On a grill's hood, the bent 1 mm top sheet and the flat 1 mm end plate meet at a raw corner. One bright part covers this corner on the right and joins the two sheets.

- Datum: the top sheet's right-hand edge, x = 0, with x outwards. The end plate fills x = 0 to 1 mm, its edge 1 mm inside the hood's outer face.
- Seen from the side, the outer face runs through (456, 293), (185, 293), (60, 108) and (60, 17) mm, as distance back and height.
- The end plate carries the hinge, so half of the 8 kg hood hangs on this joint.
- People wipe and touch the corner.
- Weather and heat; a bright finish against black sheet.
- 2,000 a year.

The two sheets only touch at an edge, which is too little to weld neatly or to hang 4 kg on. An angle that laps both gives each a proper seam.

Its side leg is a strip 11 mm wide, cut to the hood's profile, that lies on the end plate. Three flaps bend from it over the hood's outer face and cover 10 mm of the top sheet. Because the strip turns both corners in one piece, the trim stays aligned, and only the flaps need weld there. Each flap is cut 1 mm short of its corners, which leaves room for the ends of the bends.

Laser and brake make it from 1 mm 304, so three short bends replace a curved section that would need its own tool. The folded corner faces outwards, smooth to the hand and the cloth along each flap. At the hood's two bends the short flaps alone would leave open notches, 2.7 mm wide at the upper bend and 2.5 mm at the lower, whose sharp corners can catch a cloth or cut a finger. So both notches are filled with weld, with the top sheet as its backing, and ground flush; the model shows them filled. The cut edges and the two ground corners, sharp in the model, are rounded by 0.3 mm. After welding, the trim is finished bright.

The model, in CadQuery:

```python
"""Right trim. The bright angle over the joint of the hood and its end."""

from math import radians, tan
import cadquery as cq

T = 1.0
HOOD_Y = 60
HOOD_Z = 17
KNEE_Z = 108
HOOD_TOP = 293
HOOD_BACK = 456
SLOPE = 34
TRIM = 12
BROW = (HOOD_Y + (HOOD_TOP - KNEE_Z) * tan(radians(SLOPE)), HOOD_TOP)
HOOD_LINE = [(HOOD_BACK, HOOD_TOP), BROW, (HOOD_Y, KNEE_Z), (HOOD_Y, HOOD_Z)]


def inset(d):
    """The hood line, moved inward by d."""
    return [
        (HOOD_BACK, HOOD_TOP - d),
        (BROW[0] + d * tan(radians((90 - SLOPE) / 2)), HOOD_TOP - d),
        (HOOD_Y + d, KNEE_Z - d * tan(radians(SLOPE / 2))),
        (HOOD_Y + d, HOOD_Z),
    ]


def flap_ends(d):
    """Where the flaps end, d inside the hood line: mitred at its bends, short of its ends by T."""
    back, brow, knee, foot = inset(d)
    return [(back[0] - T, back[1]), brow, knee, (foot[0], foot[1] + T)]


def fold(a, b):
    """The bent strip along the hood line from a to b, past both ends by T, to be trimmed."""
    start = cq.Vector(0, *a)
    way = cq.Vector(0, *b) - start
    return (
        cq.Workplane(cq.Plane(origin=start, xDir=(1, 0, 0), normal=way))
        .workplane(offset=-T)
        .moveTo(2 * T - TRIM, -T)
        .lineTo(0, -T)
        .tangentArcPoint((2 * T, T), relative=False)
        .lineTo(2 * T, 4)
        .lineTo(T, 4)
        .lineTo(T, T)
        .tangentArcPoint((0, 0), relative=False)
        .lineTo(2 * T - TRIM, 0)
        .close()
        .extrude(way.Length + 2 * T)
    )


result = (
    cq.Workplane("YZ", origin=(T, 0, 0))
    .polyline(inset(T) + inset(TRIM)[::-1])
    .close()
    .extrude(T)
)
# The flaps are cut T short of the hood's bends; the notches are filled with weld and
# ground flush, as shown. Cut edges and ground corners are rounded by 0.3 in finishing.
outer, inner = flap_ends(-2 * T), flap_ends(5 * T)
for i, (a, b) in enumerate(zip(HOOD_LINE[1:], HOOD_LINE)):
    span = (
        cq.Workplane("YZ", origin=(-TRIM, 0, 0))
        .polyline(outer[i:i + 2] + inner[i:i + 2][::-1])
        .close()
        .extrude(2 * TRIM)
    )
    result = result.union(fold(a, b).intersect(span))
```
